We need a reinforcement for the hook pins of a fork-mounted lifting beam. A 25.4 mm pin crosses two S355 side plates, each 9.53 mm thick, whose inner faces are 57.15 mm apart. A hook eye of 17 mm round bar hangs on the pin between them and must be free to tilt.

One reinforcement goes on the inner face of each plate, concentric with the pin. There the plate has a 26.5 mm hole and a rounded end of 48 mm radius about the same centre.

The pin carries 22.25 kN, so each plate with its reinforcement takes 11.1 kN. The purpose is to shorten the pin's free span and spread its bearing. All four holes must still pass the pin after the frame is joined and painted. Outdoor use. 1,600 a year.

A plain ring does the job. It is laser cut from the same 9.53 mm S355 as the side plates, so it can share their sheet, and it welds to them without trouble.

Two rings bring the pin's free span down from 57.15 to 38.1 mm. The 17 mm eye still has 21 mm to shift and tilt in. Each side now bears on 19.06 mm of steel: 11.1 kN / (25.4 × 19.06) = 23 MPa.

The outside diameter is 78 mm. Inside the plate's 48 mm end radius that leaves a 9 mm land all round for the fillet weld.

The hole is 26.5 mm, the same as the plate's. A gauge bar through both lines them up for welding, and the 1.1 mm of play covers weld pull and paint.

The part in FreeCAD (millimetres):

```python
"""Boss."""

import FreeCAD as App
import Part
from FreeCAD import Vector

SIDE_T = 9.53
PIN_HOLE_D = 26.5  # four cut holes in line, welded and coated, pass the 1 in pin
BOSS_D = 78

disc = Part.makeCylinder(BOSS_D / 2, SIDE_T)
hole = Part.makeCylinder(PIN_HOLE_D / 2, SIDE_T + 2, Vector(0, 0, -1))

result = disc.cut(hole)
Part.show(result)
```
